A motor swings a rubber-tyred wheel from one page of a book to the other. Needed: the arm between the motor and the wheel's servo. Five a year, indoors, close to a warm motor.

Datum: the motor's axis, and its rotor's end face; positive is away from the book.

- Rotor: pilot 44 diameter, 4 long, above a shoulder at -4. Three M3 threads, 6 deep, on a circle of 32 that is uncertain by 6. Bore 18, through which the servo's lead must pass.
- Book bed: its edge is at -4.5.
- Mast behind: at +10 level with the axis and below, at +27 from 22 above it. Its keel comes forward under the motor, with its top 37 below the axis.
- Servo: shaft parallel to the axis, 128 from it, pointing to the book; flange at -3. Case 40.7 × 19.8, 26.3 deep behind the flange; shaft 10 off centre; flange 54 long, M4 holes 49 × 10. The lead leaves at the shaft's end, through a grommet 7 wide that stands out 3.5.
- Torque: 2.2 N·m peak at the motor, 1.0 N·m stalled at the wheel.

Between bed and mast there is little depth at the hub, so the arm is a flat plate 8 thick. A 3 mm recess fits over the rotor's pilot and centres it. The 5 mm left under the screw heads lets M3 × 10 screws reach 5 mm into the rotor. Radial slots take up the doubt about their circle.

The plate is 36 wide, which leaves 7.75 beside the servo's window. Peak torque in the neck gives 2200/(8 × 36²/6) = 1.3 MPa, so strength isn't the limit. The servo's shaft end faces the motor, and its lead runs straight back to a 14 mm hole at the axis. The far screws are then 162.5 out, and the arm ends at 172.

PETG suits the warm motor. I print it flat on its back with thick skins. The servo's lock nuts sit in pockets behind a 4 mm lip, since the window leaves too little wall for inserts.

The model, in CadQuery:

```python
"""Arm. Origin on the motor's axis, in the face toward the bed, which is at -3 from the rotor's end face; +z points to the book."""

import math

import cadquery as cq

FIT = 0.3  # play on the rotor's pilot and the nuts
LEAD_IN = 0.5
M3_CLEAR = 3.4
M4_CLEAR = 4.5
M4_NUT = 7
SERVO_OFFSET = 10
SERVO_WINDOW, SERVO_PITCH = (41.6, 20.5), (49, 10)
SERVO_NOTCH = (3.5, 7.8)  # in the window's end, so that the servo goes straight in with its grommet
SERVO_LIP = 4
SERVO_HOLES = [(SERVO_OFFSET + a * SERVO_PITCH[0] / 2, b * SERVO_PITCH[1] / 2) for a in (-1, 1) for b in (-1, 1)]
MOTOR_L = 45
MOTOR_Y = 72
MOTOR_PILOT = 44
ROTOR_CIRCLE = 32
ROTOR_ANGLES = (60, 180, 300)
MOTOR_SLOT = 6
ARM_Y, ARM_T, ARM_W, ARM_L, ARM_HUB_D, ARM_CORNER, ARM_BLEND = 114, 8, 36, 172, 64, 6, 20
ARM_RECESS = MOTOR_Y + MOTOR_L - ARM_Y
ARM_LEAD_HOLE = 14
WHEEL_AT = 128


def nut_pocket(flats, depth):
    """A hexagon with its corners along y, down from z = 0."""
    r = (flats + FIT) / 2 / math.cos(math.radians(30))
    corners = [(r * math.cos(math.radians(a)), r * math.sin(math.radians(a))) for a in range(30, 390, 60)]
    return cq.Workplane().polyline(corners).close().extrude(-depth)


def servo_seat(depth):
    """Window, grommet notch, screw holes and nut pockets for a standard servo, down from the face that its flange lies on."""
    length, width = SERVO_WINDOW
    window = (
        cq.Workplane(origin=(SERVO_OFFSET, 0, 0))
        .rect(length + 2 * LEAD_IN, width + 2 * LEAD_IN)
        .workplane(offset=-LEAD_IN)
        .rect(length, width)
        .workplane(offset=LEAD_IN - depth)
        .rect(length, width)
        .loft(ruled=True)
    )
    notch = (
        cq.Workplane(origin=(SERVO_OFFSET - length / 2, 0, 0))
        .rect(2 * SERVO_NOTCH[0], SERVO_NOTCH[1])
        .extrude(-depth)
    )
    holes = cq.Workplane().pushPoints(SERVO_HOLES).circle(M4_CLEAR / 2).extrude(-depth)

    # The nut pockets are open toward the window
    ways_out = (
        cq.Workplane(origin=(SERVO_OFFSET, 0, -SERVO_LIP))
        .rarray(1, SERVO_PITCH[1], 1, 2)
        .rect(SERVO_PITCH[0], 0.6 * M4_NUT)
        .extrude(SERVO_LIP - depth)
    )
    seat = window.union(notch).union(holes).union(ways_out)
    nut = nut_pocket(M4_NUT, depth - SERVO_LIP)
    for x, y in SERVO_HOLES:
        seat = seat.union(nut.translate((x, y, -SERVO_LIP)))
    return seat


arm = (
    cq.Workplane()
    .circle(ARM_HUB_D / 2)
    .extrude(-ARM_T)
    .union(cq.Workplane(origin=(ARM_L / 2, 0, 0)).rect(ARM_L, ARM_W).extrude(-ARM_T))
)
arm = arm.edges("|Z").edges(">X").chamfer(ARM_CORNER)
arm = arm.edges("|Z").edges("<X").fillet(ARM_BLEND)
arm = arm.cut(servo_seat(ARM_T).translate((WHEEL_AT, 0, 0)))

# Pilot and screw slots for the rotor, and the way for the servo's lead
pilot_r = (MOTOR_PILOT + FIT) / 2
pilot = (
    cq.Workplane("XZ")
    .polyline([(0, 0), (pilot_r + LEAD_IN, 0), (pilot_r, -LEAD_IN), (pilot_r, -ARM_RECESS), (0, -ARM_RECESS)])
    .close()
    .revolve(360, (0, 0, 0), (0, 1, 0))
)
slots = (
    cq.Workplane()
    .polarArray(ROTOR_CIRCLE / 2, ROTOR_ANGLES[0], 360, len(ROTOR_ANGLES))
    .slot2D(MOTOR_SLOT + M3_CLEAR, M3_CLEAR)
    .extrude(-ARM_T)
)
arm = (
    arm.cut(pilot)
    .faces("<Z")
    .workplane(origin=(0, 0, 0))
    .cskHole(ARM_LEAD_HOLE, ARM_LEAD_HOLE + 2 * 2, 90)
    .cut(slots)
)

result = arm
```
